A vehicle's controls sit in a painted steel tray, 2 mm thick. Please design the dark face plate that lies on the tray's floor, hides its raw cut-outs and frames the controls. 200 a year.

Positions are on the floor, from the middle of its lower edge (across, up), in mm:
- Floor: half-width 108 at the lower edge, 166 from 59 up, ending at 199.
- Touchscreen: cut-out 192 × 138 centred at (0, 119); its bezel overlaps by 5.5 all round.
- Seven units with 22 mm threads: (±131, 162), (±131, 106), (±65, 21) and (0, 21). Each is tightened by a ring nut behind the tray.

The tray's sides rise from the floor in bends. People press the buttons and hit a stop button at (0, 21), which has a red head 40 mm across and no yellow collar, but the tray backs the plate everywhere. It is wiped with cleaning agents.

The tray carries the load, so the plate only has to stay flat, look clean and set off the stop button. I take 2 mm aluminium 5052-H32, laser-cut and powder-coated: it doesn't rust at the cut edges where cleaner creeps in.

The outline follows the floor about 5 mm inside its upright and slanting sides and about 4 mm inside its lower edge. The bends then don't lift the plate, and small errors in the folded tray don't show. It measures 322 × 194 mm. The lower corners have a 6 mm radius, the upper ones 3 mm.

The cut-outs match the tray's: one of 192 × 138 mm and seven of 22.3 mm. The ring nuts clamp plate and tray together in seven places, so it needs no screws of its own and its face stays free of heads.

An emergency stop button must stand on a yellow ground, and the powder coat alone would be dark all round it. So I have a yellow field printed on the coat in two-part ink that withstands the cleaner: 80 mm wide, centred on the stop button's hole, and from the plate's lower edge, 4 mm up the floor, to 44 mm up, just short of the touchscreen's bezel. It shows 20 mm wide on each side of the red head and 3 mm above it; below, the head reaches past the plate's edge.

CAD program (OpenSCAD, mm):

```openscad
// Control plate.
// The yellow field round the stop button, x -40 to 40 and y 4 to 44, is printed on the powder coat and not drawn.

$fn = 96;

CAB_TOP = 740;
WELL_LOW = 555;
WELL_KNEE = 609;
WELL_XS = [108, 166];
WELL_TILT = 23;
PLATE_T = 2;
PLATE_RIM = 5;
CORNER_R = 6;
TOP_CORNER_R = 3;
SCREEN_S = 119;
SCREEN_CUT = [192, 138];
// 22 mm control units
BUTTON_HOLE = 22.3;
BUTTON_X = 131;
BUTTON_SS = [162, 106];
LOW_BUTTON_X = 65;
LOW_BUTTON_S = 21;
BUTTONS = [
    [-BUTTON_X, BUTTON_SS[0]],
    [-BUTTON_X, BUTTON_SS[1]],
    [-LOW_BUTTON_X, LOW_BUTTON_S],
    [0, LOW_BUTTON_S],
    [LOW_BUTTON_X, LOW_BUTTON_S],
    [BUTTON_X, BUTTON_SS[1]],
    [BUTTON_X, BUTTON_SS[0]]
];

function up_well(z) = (z - WELL_LOW) / cos(WELL_TILT);

// An outline that is symmetric about x = 0, from its right half.
function mirrored(half) =
    concat(half, [for (i = [len(half) - 1 : -1 : 0]) [-half[i][0], half[i][1]]]);

module holes(d, points) {
    for (p = points)
        translate(p) circle(d = d);
}

module outline() {
    side = WELL_XS[1] - PLATE_RIM;
    top = up_well(CAB_TOP) - 3;

    hull() {
        offset(r = CORNER_R) offset(delta = -CORNER_R)
            polygon(mirrored([
                [WELL_XS[0] - 3, PLATE_RIM - 1],
                [side, up_well(WELL_KNEE) + 2],
                [side, top]
            ]));
        // The top corners are tighter than the others.
        for (x = [-1, 1])
            translate([x * (side - TOP_CORNER_R), top - TOP_CORNER_R])
                circle(r = TOP_CORNER_R);
    }
}

module control_plate() {
    linear_extrude(height = PLATE_T)
        difference() {
            outline();
            translate([0, SCREEN_S]) square(SCREEN_CUT, center = true);
            holes(BUTTON_HOLE, BUTTONS);
        }
}

control_plate();
```
